Three wires, joined as a flat ribbon, leave a servo's housing side by side, each 1.5 mm across at 1.5 mm pitch, and the exit must keep out dust and water jets and take a pull on the lead. Origin: on the middle wire's axis, in the outer face of the end wall, X outward, Z up.

The wall is 2.05 mm thick. Its slot has a floor at Z = -1.6 and is closed at Z = 2.4 by another part of the housing, but only over the outer 1.15 mm of the wall: first by a lip 0.35 mm wide, then by the housing's gasket in its groove. Further in, the space above is open. The slot is about 5.2 mm wide at the floor and 5.8 mm at the top, with sides leaning 4 degrees. Inside the wall a circuit board's upper face lies at Z = -1.9 and has to be held down. Outside, 8 mm is free along the lead. The servo works outdoors, and 100,000 are made a year.

EPDM stands weather and can be squeezed to seal, so the part is moulded in it.

The neck follows the slot's leaning sides. It is 0.3 mm oversize in width and height, so closing the housing compresses it all round. A 1.2 mm flange on each side of the wall stops it from being pulled through. The inner flange reaches down to Z = -2.35, 0.45 mm past the board's face. It needs that much to hold the board down: the slot's floor lifts the neck's underside by 0.3 mm, and with nothing above it the inner flange rises by 0.15 to 0.3 mm too. With an overlap of only 0.15 mm it would end just touching the board or up to 0.15 mm clear of it; 0.45 mm leaves 0.15 to 0.3 mm to press the board onto its rests.

The three ways are 1.3 mm for 1.5 mm wires. That seals on the insulation and grips it against a pull. A slot joins them, since at this pitch only 0.2 mm of rubber would stand between them.

Outside, a sleeve tapers from 6.2 x 3.6 to 5.6 x 2.7 mm and ends 5.3 mm from the wall, so that the wires don't bend sharply at its edge.

CAD program (CadQuery, mm):

```python
"""Grommet. Origin on the lead's axis, in the case's end face."""

from math import radians, tan
import cadquery as cq

LOWER_SEAM = 7.7
END_PLAY = 0.05
DECK_Z = 23.4
LOWER_LEDGE = 9.3
BASE_WALL = 2.05
MOTOR_L = 20
MOTOR_Z = DECK_Z - MOTOR_L
WIRE_D = 1.5
LEAD_Z = 5.3
GROMMET_W, GROMMET_H, GROMMET_FLANGE = 6.8, 2 * (LOWER_SEAM - LEAD_Z), 1.2
GROMMET_ROOT, GROMMET_TIP, GROMMET_L = (6.2, 3.6), (5.6, 2.7), 5.3
NOTCH_W, NOTCH_Z, NOTCH_LEAN = 6, 3.7, 4                              # the slot in the wall; its sides lean, since the halves of the wall's own mould shut on each other there
GROMMET_SQUEEZE, WAY_D = 0.3, 1.3                                     # the ways seal on the cores and take a pull


def grommet_bore():
    """Three round ways for the ribbon's cores, to be placed upright on the YZ plane."""
    return (
        cq.Sketch()
        .push([(-WIRE_D, 0), (0, 0), (WIRE_D, 0)])
        .circle(WAY_D / 2)
        .reset()
        .rect(2 * WIRE_D, WAY_D / 2)
        .clean()
    )


neck_h = LOWER_SEAM - NOTCH_Z + GROMMET_SQUEEZE
neck_w = NOTCH_W - 2 * (LOWER_LEDGE - LOWER_SEAM) * tan(radians(NOTCH_LEAN)) + GROMMET_SQUEEZE
neck_foot = neck_w - 2 * neck_h * tan(radians(NOTCH_LEAN))
top = GROMMET_H / 2

# A flange on each side of the wall, and a neck that fills the notch; the inner flange presses on the board, even when the notch's floor has lifted it by the squeeze
outer_flange = cq.Workplane("YZ").rect(GROMMET_W, GROMMET_H).extrude(GROMMET_FLANGE)
inner_h = LOWER_SEAM - MOTOR_Z + 1.5 * GROMMET_SQUEEZE
inner_flange = (
    cq.Workplane("YZ")
    .workplane(offset=-BASE_WALL - END_PLAY)
    .center(0, top - inner_h / 2)
    .rect(GROMMET_W, inner_h)
    .extrude(-GROMMET_FLANGE)
)
neck = (
    cq.Workplane("YZ")
    .polyline([
        (-neck_w / 2, top),
        (-neck_foot / 2, top - neck_h),
        (neck_foot / 2, top - neck_h),
        (neck_w / 2, top),
    ])
    .close()
    .extrude(-BASE_WALL - END_PLAY)
)

# Tapered sleeve
root = cq.Sketch().rect(*GROMMET_ROOT).vertices().fillet(0.4)
tip = cq.Sketch().rect(*GROMMET_TIP).vertices().fillet(0.4)
sleeve = (
    cq.Workplane("YZ")
    .workplane(offset=GROMMET_FLANGE)
    .placeSketch(root, tip.moved(cq.Location(cq.Vector(0, 0, GROMMET_L - GROMMET_FLANGE))))
    .loft()
)

bore = cq.Workplane("YZ").placeSketch(grommet_bore()).extrude(GROMMET_L, both=True)

result = outer_flange.union(neck).union(inner_flange).union(sleeve).cut(bore)
```
